- Leads cutting oil from a port over a gear hob to a nozzle in front of it: 60 l/min at 3 bar.
- Datum: the port's face, thread 7/8-14, 20 mm deep. All distances are out from that face, and up or down from the port's axis.
- Nozzle: same internal thread, 12 mm deep, same direction as the port, the thread's floor 459 out and 97 down.
- In the way, all sliding sideways past the pipe: the hob, radius 200, axis 390 out and 325 down; a motor, radius 185, axis 290 out and 115 up, with a cowl 320 square, its corners rounded to 55; a slide's edge, 85 out and 45 down. Keep 10 mm from each.
- It must hold the nozzle (0.2 kg) by itself.
- Wet with cutting oil, hit by chips.
- Six needed a year.

Between hob and motor there is a gap of only 55 mm, from 70 to 125 below the port's axis. A pipe along its middle, 97.5 down, clears both by 16 mm at 22.2 diameter. That sets the route: 60 straight out, 170 sloping down at 35 degrees, then 260 straight to the nozzle. The sloping leg passes the slide's edge with 11 mm to spare, and the corner of the motor's cowl with 14.

A hose would need a bracket in that gap, so I bend a steel tube that carries the nozzle itself. Its diameter is the thread's own, 22.2, so both ends are threaded directly for 14 mm with no fitting. These threads are straight: dry, they would leak at 3 bar and let the pipe and the nozzle turn. So both go in with medium-strength anaerobic thread sealant, and are held at their angle until it has set. It sets slowly on zinc, so the threads are first degreased and wetted with its activator. The pipe swings 109 mm round the port's axis as it is screwed in, so it goes in before the motor is mounted, and comes out only with the motor off. The wall is 3.2, which leaves about 2 mm under the thread. The bore of 15.8 passes 60 l/min at 5 m/s.

Both bends have the same 65 radius, about three diameters, so one tool makes them without wrinkles. Zinc plating keeps off rust.

CAD program (build123d, mm):

```python
"""Oil pipe. Leads the cutting oil between hob and motor to the cut, which stays there however the hob is shifted.

The origin is on the port's axis, in its face; z points out of the port, and x down."""

from build123d import *

CUT = Mode.SUBTRACT
PIPE = {"G1/8": (9.73, 0.907), "G1/4": (13.16, 1.337), "G1/2": (20.96, 1.814), "G1": (33.25, 2.309), "7/8-14": (22.225, 1.814)}  # ISO 228 and 11926: diameter, pitch
OIL_PIPE = (3.2, (60, 170, 260), 65, 35)
OIL_PIPE_THREAD = 14  # at both ends; anaerobic thread sealant seals it and holds it at its angle
OIL_PIPE_KNEE = Pos(0, 0, OIL_PIPE[1][0]) * Rot(0, OIL_PIPE[3], 0) * Pos(0, 0, OIL_PIPE[1][1])
OIL_PIPE_END = Pos(OIL_PIPE_KNEE.position) * Pos(0, 0, OIL_PIPE[1][2])

(wall, legs, radius, _), d = OIL_PIPE, PIPE["7/8-14"][0]
with BuildPart() as pipe:
    with BuildLine() as path:
        FilletPolyline((0, 0, -OIL_PIPE_THREAD), (0, 0, legs[0]), OIL_PIPE_KNEE.position, OIL_PIPE_END.position, radius=radius)
    with BuildSketch(Plane.XY.offset(-OIL_PIPE_THREAD)):
        Circle(d / 2)
        Circle(d / 2 - wall, mode=CUT)
    sweep(path=path.line)

result = pipe.part
```
